Between a servo motor and its terminal box lies a gap of 4.6 mm, which has to be closed against dust and spray. Two foam gaskets do the sealing, each squeezed to 1.35 mm; this part fills the space between them.

From the box's centre, x toward the shaft:

- The box is 84.5 mm wide at its foot and ends at x = -42.2 and 41.2, and nothing may show beyond it.
- Four metal feet, 7.4 mm wide, cross the gap at (13.5, ±26) and (-25, ±17). They carry the screws' force and the earth.
- Leads rise through two slots of 19 × 7.5 mm at (-20.5, ±7.75). Their rubber grommets spread by 0.5 mm all round under the box.
- The gaskets share this part's outline. The upper one presses on its whole face, the lower one only on the middle 72 mm of its width, where the motor's top is flat.
- Outdoor-grade corrosion resistance isn't needed, but coolant mist is present.
- 5,000 a year.

The gap less two squeezed gaskets leaves 1.9 mm. That is a stock gauge of steel sheet but not of aluminium, and a year's plates take under 200 kg of sheet, too little to have it rolled to order. So the thickness drawn must change to 2 mm, which is stocked, fits the same gap and squeezes each gasket to 1.3 mm. Aluminium 5052-H32 resists coolant mist, stays flat under the foam, and is painted as well. A compound die pierces and blanks it in one stroke.

The plate is 82 mm square with 6 mm corners, so it stays just inside the box's foot. It overhangs the motor's flat top by 5 mm a side, which still leaves 5.9 mm of squeezed gasket outside the front feet's holes.

Lead slots and rear feet lie close together. Separate holes would leave thin strips of plate and of gasket between them, so one window of 20.6 × 42.2 mm takes both slots and both feet. It also leaves at least 0.8 mm round the slots, where the grommets spread by 0.5. The front feet stand apart and get holes of their own, 8.2 mm wide.

The plate touches neither feet nor screws. It floats between the gaskets, and its thickness can't upset the box's seat.

CAD program (OpenSCAD, mm):

```openscad
// Adapter plate.

$fn = 96;

LID_R = 6;
PLATE_W = 82;
PLATE_T = 1.9;
FOOT_HOLE = 8.2;
BOX_SCREW_FRONT = [13.5, 26];  // along and across
BOX_SCREW_REAR = [-25, 17];
WAY_AT = -20.5;
WAY_L = 19;
WINDOW_R = 3;  // plate and gaskets have one window round both slots and the rear feet
WAY_PLAY = 0.8;
WINDOW = [WAY_L + 2 * WAY_PLAY, 2 * BOX_SCREW_REAR[1] + FOOT_HOLE];

module rounded_rectangle(size, r) {
    offset(r = r)
        square([size[0] - 2 * r, size[1] - 2 * r], center = true);
}

// The outline of the adapter plate and of its two gaskets.
module box_seat() {
    difference() {
        rounded_rectangle([PLATE_W, PLATE_W], LID_R);
        translate([WAY_AT, 0])
            rounded_rectangle(WINDOW, WINDOW_R);
        for (j = [-1, 1])
            translate([BOX_SCREW_FRONT[0], j * BOX_SCREW_FRONT[1]])
                circle(d = FOOT_HOLE);
    }
}

linear_extrude(height = PLATE_T)
    box_seat();
```
